Through a window in the front of an 800 A switch pole one can see whether its copper blades are open, and a frame must hold the clear pane there. Depths count from the cover's face, the rest from the window's centre: the 3 mm cover has an opening of 42.3 x 57.3 mm, with a recess of 47.3 x 64 mm in the rear half of its thickness; the case wall, from 3 to 6 mm deep at the middle and, by its draft, to 6.2 mm where the pane's ends lie, has an opening 42.4 mm wide and at least 57.4 mm high; and the pane, 57.4 wide, 51.6 high and 2 thick, has its front at 6.3, so that its ends lie behind that wall, which takes the arc's pressure. The open blades swing to 10 mm from the face, between 3.9 mm left and 11.9 mm right, and cross the depth of 15 mm between 5 and 23 mm above centre; 2,000 frames are needed a year.

A pane wider than its window can't go in from the front. The liner is therefore a short rectangular tube with a slot through both side walls. The pane is pushed in sideways while the case is open, and its ends stand out far enough to lie behind the case wall. Under arc pressure they come to rest on that wall, so the liner needn't carry the load.

I mould it in flame-retardant polycarbonate, because arcs burn close by. Two slides in the mould form the slots, which are 2.3 mm wide for the 2 mm pane.

The nose of 42 x 57 mm fills the cover's opening. A flange of 47 x 62 mm, 1.5 mm thick, is larger than the openings on both sides of it, so cover and case trap the liner without screws.

The tube ends in a floor 15 mm deep, with a sight opening of 35 x 30 mm. A notch 19 mm wide extends it to 25.5 mm above centre, which leaves the blades at least 1.5 mm all round.

The model, in CadQuery:

```python
"""Window liner."""

import cadquery as cq

POLE_PITCH = 65
COVER_T = 3
SHELL_WALL = 3
SHELL_FLOOR = POLE_PITCH / 2 - SHELL_WALL
WINDOW, LINER_WALL, LINER_DEPTH, PANE_T = (42, 57), 1.5, 15, 2
PANE, PANE_Y = (2 * SHELL_FLOOR - 1.6, 51.6), COVER_T + SHELL_WALL + 0.3
BLADE_X = 4


def pad(w, h, start, end, r=0):
    """Extrudes a rectangle (x, z) along Y; with a draft of 1 degree it narrows toward the end."""
    sketch = cq.Sketch().rect(w, h)
    if r:
        sketch = sketch.vertices().fillet(r).reset()
    return cq.Workplane("XZ", origin=(0, start, 0)).placeSketch(sketch).extrude(start - end, taper=1)


def liner_opening(depth):
    return pad(WINDOW[0] - 3 * LINER_WALL, WINDOW[1] - 3 * LINER_WALL, 0, depth, r=0.8)


def pane_slot():
    return cq.Workplane("XY").box(2 * WINDOW[0], PANE_T + 0.3, PANE[1] + 0.3).translate((0, PANE_Y + PANE_T / 2, 0))


def make_window_liner():
    """Frames the window. The pane is pushed through its sides, and both its ends lie behind the shells' front wall, which takes the arc's pressure."""
    floor = LINER_DEPTH - LINER_WALL
    return (
        pad(*WINDOW, COVER_T, 0, r=0.6)
        .union(pad(WINDOW[0] + 5, WINDOW[1] + 5, COVER_T, COVER_T - LINER_WALL, r=1))
        .union(pad(WINDOW[0] - 1, WINDOW[1] - 1, COVER_T, LINER_DEPTH, r=2))
        .cut(liner_opening(floor))
        .cut(pane_slot())
        .cut(pad(35, 30, floor, LINER_DEPTH).translate((0, 0, -2)))
        .cut(pad(19, 25.5, floor, LINER_DEPTH).translate((BLADE_X, 0, 12.75)))
    )


result = make_window_liner()
```
